- Carries the rail on which a drone's camera, or other equipment of up to 8 kg, hangs.
- Datum: the middle of the part; x to the side, y to the rear.
- Above: four posts of 5 mm with M3 threads, at x = ±46.5, y = −21 and 13.
- Below: a flat rail, 68 × 52 mm, with M3 threads at x = ±30.5, y = −9 and 18.
- An electrical contact block passes through at the datum. Its body is 14 × 6 mm, and its 18 mm wide flange rests on top. Its contact face lies 2 mm below the flange and must be flush with the rail's upper face.
- Load: 80 N down at the datum, plus flight shocks. Outdoors.
- 100 a year.

All the neighbours are flat or end in threads, so a flat plate does the job. The contact block settles its thickness: with 2 mm between flange and contact face, a 2 mm plate brings the contacts flush with the rail.

The plate is 102 × 52 mm, just enough to surround the posts. The load travels from the rail's screws out to the posts. Side notches leave strips 13 and 21 mm wide there. With 80 N at the datum, each strip sees about 15 MPa where it begins, 8.5 mm from its post. That is low for 6061-T6, so I can also cut two slots of 12 × 38 mm. Each leaves two bridges 7 mm wide, and these are the weakest section: half the load, 40 N, on the 16 mm from the posts to the rail's screws bends them with 640 N mm, which makes about 69 MPa. 6061-T6 yields at 240 MPa or more, so a factor of about 3.5 is left for flight shocks. Notches and slots together remove about a quarter of the metal.

The contact opening is 14.2 × 6.2 mm, and the eight screw holes are 3.4 mm. A laser cuts everything in one go; then the plate is deburred and anodised.

CAD program (build123d, mm):

```python
"""Mount plate."""

from build123d import *

CLEAR = {2: 2.4, 2.5: 2.9, 3: 3.4, 4: 4.5}  # clearance holes
GIMBAL_Y = -115
POSTS = [(x, y) for x in (-46.5, 46.5) for y in (-136, -102)]
MOUNT_T = 2
MOUNT = (102, 52)
RAIL_HOLES = [(x, y) for x in (-30.5, 30.5) for y in (-9, 18)]
CONTACT = (14, 6)
CUT = Mode.SUBTRACT
X, Y, Z = Vector(1, 0, 0), Vector(0, 1, 0), Vector(0, 0, 1)
SKETCH_PLANES = {"X": (Plane.YZ, 1), "Y": (Plane.XZ, -1), "Z": (Plane.XY, 1)}


def both(half):
    return (-half, half)


def outline(points):
    """A closed outline through (a, b) or (a, b, corner radius)."""
    with BuildSketch() as sketch:
        with BuildLine():
            Polyline([p[:2] for p in points], close=True)
        make_face()
        for p in points:
            if len(p) > 2 and p[2]:
                fillet(sketch.vertices().sort_by_distance((p[0], p[1], 0))[0], p[2])
    return sketch.sketch


def rectangle(a, b, r=0):
    return outline([(a[0], b[0], r), (a[1], b[0], r), (a[1], b[1], r), (a[0], b[1], r)])


def laid(axis, sketch, at):
    """The sketch across an axis: its coordinates are (y, z) across X, (x, z) across Y and (x, y) across Z."""
    plane, sense = SKETCH_PLANES[axis]
    return plane.offset(sense * at) * sketch


def prism(axis, shape, span, mode=Mode.ADD):
    """Extrudes a sketch or an outline's points along an axis, over a span."""
    sketch = outline(shape) if isinstance(shape, list) else shape
    extrude(laid(axis, sketch, min(span)), amount=abs(span[1] - span[0]), dir={"X": X, "Y": Y, "Z": Z}[axis], mode=mode)


def block(x, y, z, r=0, mode=Mode.ADD):
    prism("Z", rectangle(sorted(x), sorted(y), r), z, mode)


def rod(axis, d, span, at=(0, 0), mode=Mode.ADD):
    with BuildSketch() as sketch:
        with Locations(*(at if isinstance(at, list) else [at])):
            Circle(d / 2)
    prism(axis, sketch.sketch, span, mode)


def hole(axis, d, span, at=(0, 0)):
    rod(axis, d, span, at, CUT)


MOUNT_POSTS = [(x, y - GIMBAL_Y) for x, y in POSTS]

span = (0, MOUNT_T)
with BuildPart() as plate:
    block(both(MOUNT[0] / 2), both(MOUNT[1] / 2), span, 5)
    for side in (1, -1):
        block((side * 38, side * MOUNT[0]), (-13, 5), span, 4, CUT)
        block((side * 12, side * 24), both(19), span, 4, CUT)
    block(both(CONTACT[0] / 2 + 0.1), both(CONTACT[1] / 2 + 0.1), span, mode=CUT)
    hole("Z", CLEAR[3], span, [*MOUNT_POSTS, *RAIL_HOLES])

result = plate.part
```
